- Job: surround four propellers of a quadcopter that flies into walls, and carry its belly and a light strip.
- Datum: the guard's underside, at the centre of the rotors; nose toward -y; mm.
- Propellers: 63.5 across, at (±38.5, ±38.5), tips between z 2.3 and 3.5.
- It hangs from three posts with 5.5 feet at (±34.7, 0), (0, 44), and two struts at (±5.6, -63.6), all seated at z 7.2. M2 screws come up through the posts' places; the struts' come down and need a thread.
- A belly plate sits at z -8, on M2 screws at the three posts' places and (0, -44), where the screw needs a thread.
- A transmitter, 32.5 x 30.5, turned 45 degrees, stands in the middle up to z 6.5, with leads beside it.
- Light strip: 4 x 1.4, round the whole outline but the nose, facing inward.
- Blow: 60 N on any side, no blade contact.
- At most 185 square; 2,000 a year.

A guard that meets walls wants a tough plastic, and 2,000 a year pays for a mould. I choose polycarbonate in a two-plate mould, and shape everything to draw up or down so that it needs no slides.

The throat is 33.6 mm in radius, 1.85 mm outside the tips. The rim reaches 41 mm. Between them lies a ledge 2.4 mm thick: it carries the strip, and as a flat flange it resists a blow from the side. The rebate above it opens upward, so the strip drops in and the tool pulls out.

Four legs, 6 mm across with 0.6 degrees of draft, reach down 8 mm to the belly plate, with screw holes cored right through. The bay is 34.6 mm square at its top, which leaves 2 mm on two of the transmitter's sides for leads. Threads in the plastic would wear, so three holes of 3.1 mm take brass inserts.

The model, in build123d:

```python
"""Guard."""

from math import asin, cos, degrees, radians, sin, sqrt, tan
from build123d import *

WHEELBASE = 109
M = WHEELBASE / 2 / sqrt(2)  # a motor's distance from each centre line
M2_CLEAR = 2.2
INSERT_D = 3.5
INSERT_L = 4
INSERT_HOLE_D, INSERT_HOLE_L = INSERT_D - 0.4, INSERT_L + 1
CORE_DRAFT = 0.6  # of moulded screw holes
LEG_H = 8  # the legs hold the belly plate low, so that the transmitter on it stands in the rotors' wash
GUARD_H = 7.2
SIDE_POST_X, END_LEG_Y = 34.7, 44
GUARD_POSTS = [(SIDE_POST_X, 0), (-SIDE_POST_X, 0), (0, END_LEG_Y)]
FRONT_LEG = (0, -END_LEG_Y)
LEGS = [*GUARD_POSTS, FRONT_LEG]
STRUT_FOOT = (5.6, -63.6)
THROAT_R, RIM_R, WEB_R = 33.6, 41, 26
LEDGE_H, REBATE_R, WAIST_H = 2.4, 37.5, GUARD_H - 1.3  # the ledge is the rim's flange against a knock, and ties it to the inner arcs
THROAT_SECTION = [(THROAT_R, 0), (35.5, 0), (35.5, LEDGE_H), (33.8, LEDGE_H)]
RIM_FOOT_R, RIM_ROUND, LEDGE_R = 39.8, 1.2, 34.4
ARC_SECTION = [(34, 0), (35.8, 0), (39.3, WAIST_H), (38.6, GUARD_H), (36.6, GUARD_H), (36, GUARD_H - 0.6), (34, LEDGE_H)]
WEB_LEAN = 10  # of the ledge's edge in a web, and of the ring's ends that face it
WEB_REACH = RIM_R + WEB_R
WEB_ANGLE = degrees(asin(M / WEB_REACH))
WEB_AT = M + WEB_REACH * cos(radians(WEB_ANGLE))
ARC_GAP, NOSE_RUN, NOSE_LAP = 8, 19.5, 2  # degrees from where a web leaves its ring
NOSE_FILL_R, DECK_T, DECK_END = 33.5, 2, 17
NOSE_POCKET = (4.6, 8, 1.5, -59.6)  # width, length, corner, y
LEG_D, LEG_DRAFT = 6, 0.6
BAY_W, BAY_DRAFT = 34.6, 2  # room for the video transmitter, its leads and its cooling air
VIDEO_CORNER = 3.5
UP = (Align.CENTER, Align.CENTER, Align.MIN)
DOWN = (Align.CENTER, Align.CENTER, Align.MAX)


def mirrored(corners):
    return [(-x, *rest) for x, *rest in reversed(corners)]


def both_sides(corners):
    return [*corners, *mirrored(corners)]


def outline(corners):
    """A face through corners (x, y) or (x, y, radius)."""
    with BuildSketch() as sketch:
        with BuildLine():
            if len(corners[0]) == 3:
                FilletPolyline([c[:2] for c in corners], radius=[c[2] for c in corners], close=True)
            else:
                Polyline(corners, close=True)
        make_face()
    return sketch.face()


def polar(r, angle, centre=(0, 0)):
    return centre[0] + r * cos(radians(angle)), centre[1] + r * sin(radians(angle))


def turned(section, centre=(0, 0), start=0, sweep=360):
    """A section of (radius, height), revolved about an upright axis."""
    face = outline(section) if isinstance(section, list) else section
    plane = Plane((*centre, 0), x_dir=(*polar(1, start), 0), z_dir=(*polar(1, start - 90), 0))
    return Solid.revolve(plane * face, sweep, Axis((*centre, 0), (0, 0, 1)))


def cored_hole(at, d, narrow, wide):
    """A moulded hole, d across at the height of its narrow end and drafted toward the other."""
    depth = abs(wide - narrow)
    return Solid.make_cone(d / 2, d / 2 + depth * tan(radians(CORE_DRAFT)), depth, Plane((*at, narrow), z_dir=(0, 0, wide - narrow)))


RINGS = {way: polar(WHEELBASE / 2, way) for way in (45, 135, 225, 315)}
OPEN_WEBS, NOSE_WEB = (0, 90, 180), 270


def outer_run(way):
    """Start and sweep of the part of a ring that lies on the guard's outline."""
    return way - 45 - WEB_ANGLE, 90 + 2 * WEB_ANGLE


def nose_runs(sweep):
    """Ring, start and sweep of the front rings' run on toward the nose."""
    return [(RINGS[225], NOSE_WEB + WEB_ANGLE, sweep), (RINGS[315], NOSE_WEB - WEB_ANGLE - sweep, sweep)]


def along_web(section, way):
    """A ring's section, carried on round the hollow between two rings."""
    face = outline(section) if isinstance(section, list) else section
    return turned(face.mirror(Plane.YZ.offset(WEB_REACH / 2)), polar(WEB_AT, way), way + 180 - WEB_ANGLE, 2 * WEB_ANGLE)


def rim_section(inside):
    """The rim's leaning outer face and round crown, closed by the points inside."""
    crown = (RIM_R - RIM_ROUND, GUARD_H)
    with BuildSketch() as sketch:
        with BuildLine():
            Polyline(crown, *inside, (RIM_FOOT_R, 0), (RIM_R, WAIST_H))
            TangentArc(crown, (RIM_R, WAIST_H), tangent=(1, 0))
        make_face()
    return sketch.face()


def ledge_edge(z):
    return LEDGE_R - z * tan(radians(WEB_LEAN))


REBATE = [(REBATE_R + 0.5, GUARD_H), (REBATE_R + 0.1, GUARD_H - 0.5), (REBATE_R, LEDGE_H)]
WEB_ROOM = [(ledge_edge(LEDGE_H), LEDGE_H), (RIM_R, LEDGE_H), (RIM_R, GUARD_H + 1), (ledge_edge(GUARD_H + 1), GUARD_H + 1)]

rim = rim_section([*REBATE, (ledge_edge(LEDGE_H), LEDGE_H), (LEDGE_R, 0)])
nose_wall = [*REBATE, (LEDGE_R, LEDGE_H), (LEDGE_R, 0), (REBATE_R + 1.1, 0), (REBATE_R + 1.1, GUARD_H)]
nose_fill = rim_section([(NOSE_FILL_R - 0.4, GUARD_H), (NOSE_FILL_R, 0)])
deck = [(DECK_END, GUARD_H - DECK_T), (LEDGE_R, GUARD_H - DECK_T), (LEDGE_R, GUARD_H), (DECK_END, GUARD_H)]
leg_foot = LEG_D / 2 - (LEG_H + WAIST_H) * tan(radians(LEG_DRAFT))
leg = [(0, -LEG_H), (leg_foot, -LEG_H), (LEG_D / 2, WAIST_H), (LEG_D / 2 - 0.1, GUARD_H), (0, GUARD_H)]
with BuildPart() as nose:
    add([along_web(nose_fill, NOSE_WEB), along_web(deck, NOSE_WEB)])
    with Locations(RINGS[225], RINGS[315]):
        Cylinder(REBATE_R + 0.7, GUARD_H, align=UP, mode=Mode.SUBTRACT)
    with BuildSketch():
        with Locations((0, NOSE_POCKET[3])):
            RectangleRounded(*NOSE_POCKET[:3])
    extrude(amount=GUARD_H - DECK_T, taper=BAY_DRAFT, mode=Mode.SUBTRACT)
nose_part = nose.part
with BuildPart() as guard:
    # flared inner arcs, cut back where the light strip passes
    for way, centre in RINGS.items():
        start, sweep = outer_run(way)
        gaps = [NOSE_RUN - NOSE_LAP if way == front else ARC_GAP for front in (225, 315)]
        add(turned(ARC_SECTION, centre, start + sweep + gaps[0], 360 - sweep - sum(gaps)))
    add([along_web(WEB_ROOM, way) for way in OPEN_WEBS], mode=Mode.SUBTRACT)
    with BuildSketch(Plane.XY.offset(GUARD_H)):
        RectangleRounded(BAY_W, BAY_W, VIDEO_CORNER, rotation=45)
    extrude(amount=-GUARD_H, taper=-BAY_DRAFT, mode=Mode.SUBTRACT)
    # throats, and the rim with its ledge for the strip
    add([turned(THROAT_SECTION, centre, way + 180) for way, centre in RINGS.items()])
    add([turned(rim, centre, *outer_run(way)) for way, centre in RINGS.items()])
    add([along_web(rim, way) for way in OPEN_WEBS])
    add([turned(nose_wall, *run) for run in nose_runs(NOSE_RUN)])
    add(nose_part)
    add([turned(leg, at) for at in LEGS])
    add([cored_hole(at, M2_CLEAR, GUARD_H, -LEG_H) for at in LEGS], mode=Mode.SUBTRACT)
    with Locations([(*at, GUARD_H) for at in (FRONT_LEG, *both_sides([STRUT_FOOT]))]):
        Cylinder(INSERT_HOLE_D / 2, INSERT_HOLE_L, align=DOWN, mode=Mode.SUBTRACT)

result = guard.part
```
